A control box has a folded steel lid, 284 x 380 mm, of 2 mm sheet with skirts on all four sides. It slopes 9.5 degrees along its 284 mm, as the rim below it does, and its skirts hang plumb, flush with the box's walls. Shut, the lid's underside stays almost 15 mm above the box's flat rim, while the foam strip on that rim is only 6 x 6 mm and runs 6 mm in from the rim's outer edge. This piece sits inside the skirts and presses the strip to about 4 mm all round, to keep lint out. Switchgear hangs from the lid, so the middle 240 x 340 mm must stay open. It is fixed into the lid before painting. 400 a year.

The lid is too high to reach the strip, so something has to bring a flat pressing face down to it. A flat ring does that with no bends, and one piece stays flatter than four strips joined at the corners.

I cut it from 2 mm DC01, which is the lid's thickness and welds and paints with it. Outside it is 278.8 x 375.3 mm, which leaves 0.7 mm of play in all, each way, between the skirts, to which it is welded. Folding can leave the skirts 0.5 mm nearer together. A ring 0.6 mm larger each way, with only 0.1 mm of play, then wouldn't go in; this one still has 0.2 mm. The weld fills the gap.

The ring is 13 mm wide. The foam is 6 mm wide, so at least 2 mm of steel lies beyond it on both sides, even though the sloping lid shifts the ring a little along the rim. The opening is 253 x 349 mm and clears the switchgear. Inner corners have a 4 mm radius and outer ones 1 mm, to sit close in the lid's corners.

The part in CadQuery (millimetres):

```python
"""Seal frame. Welded inside the lid's skirts, it presses the gasket on the flat of the rims. Its underside is at z = 0."""

from math import cos, radians
import cadquery as cq

BOX_L = 280
BOX_W = 380
BOX_T = 2
SLOPE = 9.5
SEAL_W = 13
LID_L = BOX_L / cos(radians(SLOPE))

length, width = LID_L - 2 * BOX_T - 1.1, BOX_W - 2 * BOX_T - 0.7  # 0.7 of play each way, as folding can leave the skirts 0.5 nearer together
opening = (
    cq.Workplane("XY")
    .rect(length - 2 * SEAL_W, width - 2 * SEAL_W)
    .extrude(BOX_T)
    .edges("|Z")
    .fillet(4)
)

result = (
    cq.Workplane("XY")
    .rect(length, width)
    .extrude(BOX_T)
    .edges("|Z")
    .fillet(1)
    .cut(opening)
)
```
